The robot's sloping top cover needs a support along each side, and a crane needs something to hold when that cover is off.

Datum for the left one: body middle, x left, y back, z from the tops of two 25 mm square mild steel beams at y ±108, which it stands on. The right one is the same part turned round about y 15. The cover's inside face is at x 218 at z 107 and leans inward 17.4 degrees from upright.

M4 screws come through the cover in two groups, centred at y -133 and 163: two at z 124, 7 mm either side, and one at z 134.

Hoisting: 140 kg on four shackles with 8 mm pins, two on each part. Assume that only two pull. Nobody can reach behind to hold a nut. 80 a year.

The part must weld to steel beams and hold threads, so it is 4 mm mild steel, laser cut and folded. Four millimetres give an M4 screw nearly six turns, with no nuts.

An upright web, 340 mm long, stands across both beams with its outer face at x 218. At each end an ear folds inward by 17.4 degrees at z 107, where the cover's face crosses the web's plane, and then lies flat against the cover. Each ear has three M4 threads. Between the ears the web is 28 mm high.

Two 10 mm holes take the shackles, 14 mm above the beams and 108 mm either side of the part's middle, so they stay close to the welds whichever way the part is turned. With two shackles pulling straight up, each takes 687 N: 687 / (8 × 4) = 21 MPa under the pin. Slings that meet at one hook lean, and bend the web across its thickness. At 30 degrees from upright the sideways pull is 687 × tan 30° = 397 N, 14 mm above the weld. The part's middle is at y 15, so each hole is 15 mm from its beam's middle, 2.5 mm past the beam's edge, and only the near half of the 25 mm weld is counted: 397 × 14 / (12.5 × 4² / 6) = 167 MPa, against the 235 MPa at which mild steel yields. That leaves too little for a crane's jerks. Keep the slings within 15 degrees of upright: the sideways pull is then 184 N, and the bending 77 MPa. The part is symmetric, so one drawing serves both sides.

The part in CadQuery (millimetres):

```python
"""Lid carrier. Its two ears lie against the inside of the shoulder cover.
The finished part has y from its own middle, which is the brief's y 15, and z from the floor: the beams' tops are at z 947.5."""

import math
import cadquery as cq

SKIN = 2  # aluminium panels; every bend has an inside radius of one thickness
SHOULDER_X = 233
SHOULDER_Z = 1013
DECK_X = 190
DECK_Z = 1150
TUBE = 25
POST_Y = 108
BEAM_Z = (755, 935)
CARRIER_X, CARRIER_T, CARRIER_EARS, LID_SCREW_Z = 218, 4, 148, 1072
CARRIER_WEB = 28  # its height between the ears
LIFTING_HOLE, LIFTING_Z = 10, BEAM_Z[1] + TUBE / 2 + CARRIER_WEB / 2  # close to the welds on the beams: for four shackles with 8 mm pins, with the shoulder cover off
SIDES = (1, -1)


def whole(half):
    """A symmetric outline from its right half."""
    return [*half, *((-x, y) for x, y in reversed(half))]


def between(a, b, z):
    """The first coordinate of the line a to b at height z."""
    return a[0] + (b[0] - a[0]) * (z - a[1]) / (b[1] - a[1])


lean = math.atan2(SHOULDER_X - DECK_X, DECK_Z - SHOULDER_Z)


def inside(z):
    """The x and z on the inside of the shoulder cover, square in from height z on its outside."""
    x = between((SHOULDER_X, SHOULDER_Z), (DECK_X, DECK_Z), z)
    return x - SKIN * math.cos(lean), z - SKIN * math.sin(lean)


low, high = inside(SHOULDER_Z), inside(DECK_Z)
knee = between(low[::-1], high[::-1], CARRIER_X)
foot, near, far = BEAM_Z[1] + TUBE / 2, CARRIER_EARS - 16, CARRIER_EARS + 22


def up_ear(z):
    """The distance from the knee up the ear's outer face."""
    return math.dist((CARRIER_X, knee), inside(z))


tip = up_ear(LID_SCREW_Z + 20)
trim = 2 * CARRIER_T * math.tan(lean / 2)  # from the knee to either end of the bend
web_top = knee - trim
web_near = between((near, knee), (near - 15, foot + CARRIER_WEB), web_top)
ear_far = between((far, 0), (far - 18, tip), trim)

web = (
    cq.Workplane("YZ", origin=(CARRIER_X, 0, 0))
    .polyline(whole([(far, foot), (far, web_top), (web_near, web_top), (near - 15, foot + CARRIER_WEB)]))
    .close()
    .pushPoints([(s * POST_Y, LIFTING_Z) for s in SIDES])
    .circle(LIFTING_HOLE / 2)
    .extrude(-CARRIER_T)
)

bend = (
    cq.Workplane("XY", origin=(CARRIER_X, 0, web_top))
    .polyline([(-CARRIER_T, near), (0, near), (0, ear_far), (-CARRIER_T, ear_far)])
    .close()
    .revolve(math.degrees(lean), (-2 * CARRIER_T, 0), (-2 * CARRIER_T, -1))
)

ear_plane = cq.Plane(
    origin=(CARRIER_X, 0, knee),
    xDir=(0, 1, 0),
    normal=(DECK_Z - SHOULDER_Z, 0, SHOULDER_X - DECK_X),
)
ear = (
    cq.Workplane(ear_plane)
    .polyline([(near, trim), (ear_far, trim), (far - 18, tip), (near, tip)])
    .close()
    .pushPoints([(CARRIER_EARS + dy, up_ear(LID_SCREW_Z + dz)) for dy, dz in ((-7, 0), (7, 0), (0, 10))])
    .circle(4 / 2)
    .extrude(-CARRIER_T)
    .union(bend)
)

result = web.union(ear).union(ear.mirror("XZ"))
```
